In a prosthetic foot two stainless M6 bolts with locking patches, 15.4 mm apart across the foot, come up through 7 mm holes, bevelled to 7.8 mm at the mouth, in a plastic leaf spring and must find their threads on its upper face, where a cover leaves no room for a spanner. From the midpoint between the bolts, the face is flat and 43.5 mm wide, with screw posts 9 mm across standing 18 mm ahead and 23 mm behind; the bolts reach 5.2 mm above it and pull with 2.3 kN each, and the plastic may carry 15 MPa at most. Mud and water get in, the bolts are retightened in service, and 1,500 of these are needed yearly.

Loose nuts would turn with the bolts, so both threads go into one plate: each bolt keeps the other from spinning it.

The plate is 30 × 15 mm with 7 mm corners, which clears both posts. Less the 7.8 mm mouths of the holes beneath, about 310 mm² bears on the plastic: 4.6 kN / 310 mm² = 14.8 MPa, just under the limit.

At 5 mm thick, less the countersinks, it holds four to five turns of M6 and uses nearly all the bolt that reaches it. Stainless steel 304 resists the mud, and its threads wear and strip less readily than aluminium's. But stainless bolts can seize in it, so their threads get anti-seize paste at each tightening, and the torque is set to give 2.3 kN with that paste and against the drag of the locking patches, since more pull would overload the plastic. The outline is laser-cut, and the holes are drilled, countersunk and tapped in a jig.

The part in FreeCAD (millimetres):

```python
"""Nut plate."""

import FreeCAD as App
import Part
from FreeCAD import Vector

RIB_PITCH = 7.7
SPRING_BOLT_D = 6
SPRING_BOLT_PITCH = 2 * RIB_PITCH
JOINT_PLATE_W = 30
JOINT_PLATE_L = 15
JOINT_PLATE_R = 7
NUT_PLATE_T = 5

thickness = NUT_PLATE_T
hole = SPRING_BOLT_D

plate = Part.makeBox(
    JOINT_PLATE_W, JOINT_PLATE_L, thickness,
    Vector(-JOINT_PLATE_W / 2, -JOINT_PLATE_L / 2, 0),
)
corners = [
    e for e in plate.Edges
    if e.BoundBox.ZLength > thickness / 2
]
plate = plate.makeFillet(JOINT_PLATE_R, corners)

for x in (-SPRING_BOLT_PITCH / 2, SPRING_BOLT_PITCH / 2):
    plate = plate.cut(Part.makeCylinder(hole / 2, thickness + 2, Vector(x, 0, -1)))

result = plate
Part.show(result)
```
